Between the cast elbow of a robot arm and its forearm tube sits a joining piece that must pass up to 150 N m of bending and leave the middle open for wires. Taking the elbow's mouth as datum, the casting offers a socket 72 mm across and 24.5 mm deep in a neck 80 mm across, with a 3 mm cross hole 14 mm inside; the tube is 75 mm outside, is bored to 70 mm for 21 mm, begins 2.5 mm outside the mouth, and has a 3 mm cross hole 5 mm from its end, in line with the first. Both connections are permanent, and the tube must not turn in the elbow while they are made; 3,000 a year.

Permanent connections between round aluminium parts suit adhesive, so this is a double-ended sleeve with a 20 mm lap each way. The tube's side is the smaller: 150,000 / (π × 35² × 20) = 1.9 MPa of shear in the glue. Both laps are 0.04 mm under their bores on the radius, to leave a film.

A shoulder 80 mm across and 2.5 mm thick stops both neighbours and matches the neck, with a 1 mm chamfer down toward the narrower tube. The wall is 3.5 mm in the socket and 2.5 mm in the tube. At the thinner end the bending stress is 150,000 / 8,600 mm³ = 17 MPa, low for 6061-T6 even beside a pin hole.

Two 3 mm holes in line take cross pins, which hold the angle while the glue sets and keep the arm on if it lets go. The piece is turned from tube, drilled and anodised.

The model, in build123d:

```python
"""Forearm collar."""

import math
from types import SimpleNamespace as Sizes
from build123d import *

BOND = 0.04
FORE_TUBE = 75
FORE_WALL = 3
LAP = 20
ELBOW_NECK_R = 40
ELBOW_SOCKET_R = 36
COLLAR = 2.5
ELBOW_PIN_AT = 14
TUBE_PIN_AT = 5
FORE_LAP_R = FORE_TUBE / 2 - FORE_WALL + 0.5


def contour(profile):
    """Corners (r, z), (r, z, chamfer) or (r, z, -radius) as points (r, z, radius of the arc that ends there; + is clockwise)."""
    points = []
    for k, (r, z, *edge) in enumerate(profile):
        if not edge:
            points.append((r, z, 0))
            continue
        here = Vector(r, z)
        back, on = ((Vector(*profile[n % len(profile)][:2]) - here).normalized() for n in (k - 1, k + 1))
        leg = edge[0] if edge[0] > 0 else -edge[0] / math.tan(math.radians(back.get_angle(on)) / 2)
        start, end = here + back * leg, here + on * leg
        points += [(start.X, start.Y, 0), (end.X, end.Y, 0 if edge[0] > 0 else math.copysign(edge[0], back.cross(on).Z))]
    return points


def turned(profile):
    """A half section revolved about z."""
    points = contour(profile)
    with BuildPart() as part:
        with BuildSketch(Plane.XZ):
            with BuildLine():
                for start, end in zip(points[-1:] + points, points):
                    if end[2]:
                        RadiusArc(start[:2], end[:2], end[2])
                    else:
                        Line(start[:2], end[:2])
            make_face()
        revolve(axis=Axis.Z)
    return part.part


def drilled(points, way, d, depth):
    """A pattern of plain holes that enter at the points and run along way."""
    return Sizes(points=[Vector(p) for p in points], way=Vector(way), d=d, depth=depth, core=d, core_depth=depth, kind="drill")


def bores(*patterns):
    """The room that hole patterns take."""
    rooms = []
    for p in patterns:
        step = [(p.d / 2, p.depth), (p.core / 2, p.depth)] if p.core < p.d else []
        hole = turned([(0, 0), (p.d / 2, 0), *step, (p.core / 2, p.core_depth), (0, p.core_depth)])
        rooms += [Plane(at, z_dir=p.way) * hole for at in p.points]
    return rooms


IN = (-1, 0, 0)


def tube_pin_holes(d, *heights):
    """Every bonded lap has a cross pin, which clocks the axes parallel while the glue sets and keeps the arm on if the bond fails."""
    return drilled([(d / 2, 0, z) for z in heights], IN, 3, 12)


def collar_profile():
    """Two full laps: the elbow's peak torque shears their glue with 2 MPa."""
    socket, lap, high = ELBOW_SOCKET_R - BOND, FORE_LAP_R - BOND, COLLAR + LAP
    return [(lap - 2.5, -LAP, 0.6), (socket, -LAP, 0.6), (socket, 0), (ELBOW_NECK_R, 0, 0.2), (ELBOW_NECK_R, COLLAR, 1), (lap, COLLAR), (lap, high, 0.8), (lap - 2.5, high, 0.6)]


def collar_holes():
    return tube_pin_holes(FORE_TUBE, -ELBOW_PIN_AT, COLLAR + TUBE_PIN_AT)


with BuildPart() as part:
    add(turned(collar_profile()))
    add(bores(collar_holes()), mode=Mode.SUBTRACT)

result = part.part
```
